At each corner of the loader's head, a plate carries two rail blocks from which a fork's arm hangs and slides. This one is for the corner where the arm runs far out. Measure from the head's centre: x along the sheet, y across it.

The plate lies on the frame's level top. A cross beam runs along y, from x = 615 to 665. A side tube runs along x up to 665, from y = 855 to 905. Two upright gussets, 8 mm thick, stand out 140 mm from the beam at y = 540 and 840, to support you from below. The head's stripper tube, welded on as well, runs along x beneath you, from y = 860 to 900, with its top 135 mm below the frame's. The blocks hang underneath at x = 855, centred on y = 540 and 870. They are 44 mm wide, with four M5 threads each on 32 x 36 mm. One block sees about 2 kN. Both must lie in one plane, within what a profile rail tolerates. A rubber-buffer tab also hangs at x = 900, y = 895. We need 60 a year, and as many mirrored.

The block line is 190 mm outside the beam, so the plate is an outrigger, and flatness matters as much as strength. I use 10 mm S235, cut by laser, and weld it to beam, side tube and gussets. The gussets reach to x = 805, which leaves only 28 mm of bare plate before the blocks. A tongue along the side tube, back to x = 480, lengthens that weld.

Welding will warp it. So the blocks get a seat, 46 mm wide and 1 mm deep, milled into the underside afterwards in one pass for both. The stripper tube covers the outer block's place, so a plain spindle can't get there: it takes a slim right-angle head that, with its cutter or drill, fits the 135 mm gap and reaches in 450 mm from the plate's outer edge. The eight 5.5 mm block holes are drilled then too. Two 6.6 mm holes hold the frame down on the mill.

The plate ends at x = 917, far enough for the buffer tab's two screws at 892 and 908. Three slots of 90 x 14 mm lie between beam and blocks.

CAD program (build123d, mm):

```python
"""Wide corner plate."""

from build123d import *

SIDES = (-1, 1)
CLEAR = {4: 4.5, 5: 5.5, 6: 6.6, 8: 9, 10: 11, 12: 13.5, 16: 17.5, 20: 21}
FORK_SHUT = 835
FORK_BLOCK = (44, 30, 77, (36, 32), 5, 6)
SIDE_Y = 880
CORNER_T = 10
CORNER_X = 590
CORNER_Y = (490, 940)
CORNER_SLOT_X = 735
CORNER_SLOTS = {-1: (675, 760), 1: (610, 695, 780)}
CORNER_SEAT, CORNER_HOLES = (46, 1), [(690, 515), (695, 915)]  # the blocks' seat is milled after welding, with the frame screwed down by these holes
FORK_BEAM = (70, 110, 2.5)
FORK_OUT = 1845
FORK_IN = FORK_OUT - FORK_BEAM[0]
FORK_ARM_X = {-1: 765, 1: 855}
CLEAT = (120, 10)
CLEAT_Y = FORK_IN - CLEAT[1]
FORK_BLOCK_Y = (540, 870)
FORK_BLOCK_SCREWS = [(i * FORK_BLOCK[3][1] / 2, y + j * FORK_BLOCK[3][0] / 2) for y in FORK_BLOCK_Y for i in SIDES for j in SIDES]
STOP_OFFSET = 45
STOP_T = 20
STOP_BUFFER = 25
STOP_SCREWS = (-8, 8)
STOP_Y = CLEAT_Y - FORK_SHUT - STOP_BUFFER - STOP_T / 2
RACK_X = 730
LINE_Y = -530
PAD_SCREWS = (-18, 18)


def slab(x, y, z, mode=Mode.ADD):
    """A box between the limits x, y and z."""
    with Locations((min(x), min(y), min(z))):
        Box(max(x) - min(x), max(y) - min(y), max(z) - min(z), align=Align.MIN, mode=mode)


def circles(d, centres):
    """Round holes in the open sketch."""
    with Locations(*centres):
        Circle(d / 2, mode=Mode.SUBTRACT)


def outline(*points, mode=Mode.ADD):
    Polygon(*points, align=None, mode=mode)


def span(x, y, mode=Mode.ADD):
    """A rectangle between the limits x and y, in the open sketch."""
    outline((x[0], y[0]), (x[1], y[0]), (x[1], y[1]), (x[0], y[1]), mode=mode)


def around(centre, pattern):
    return [(centre[0] + u, centre[1] + v) for u, v in pattern]


def groove(middle, width, play):
    return middle - (width + play) / 2, middle + (width + play) / 2


side = 1
end = 1

arm = FORK_ARM_X[side]
with BuildPart() as plate:
    with BuildSketch():
        outline((CORNER_X, CORNER_Y[0]), (arm + 62, CORNER_Y[0]), (arm + 62, CORNER_Y[1]), (CORNER_X - 110, CORNER_Y[1] - 30), (CORNER_X - 110, SIDE_Y - 35), (CORNER_X, SIDE_Y - 35))
        span((CORNER_X, arm + 62), (SIDE_Y, CORNER_Y[1]))
        with Locations(*[(CORNER_SLOT_X, y) for y in CORNER_SLOTS[side]]):
            SlotOverall(90, 14, mode=Mode.SUBTRACT)
        circles(CLEAR[5], around((arm, 0), FORK_BLOCK_SCREWS))
        circles(CLEAR[5], [(arm + STOP_OFFSET + x, STOP_Y) for x in STOP_SCREWS])
        circles(CLEAR[6], CORNER_HOLES)
        if side < 0:
            circles(CLEAR[5], [(RACK_X, y - LINE_Y) for y in PAD_SCREWS])
    extrude(amount=CORNER_T)
    slab(groove(arm, CORNER_SEAT[0], 0), CORNER_Y, (0, CORNER_SEAT[1]), Mode.SUBTRACT)
    if side * end < 0:
        mirror(about=Plane.YZ, mode=Mode.REPLACE)

result = plate.part
```
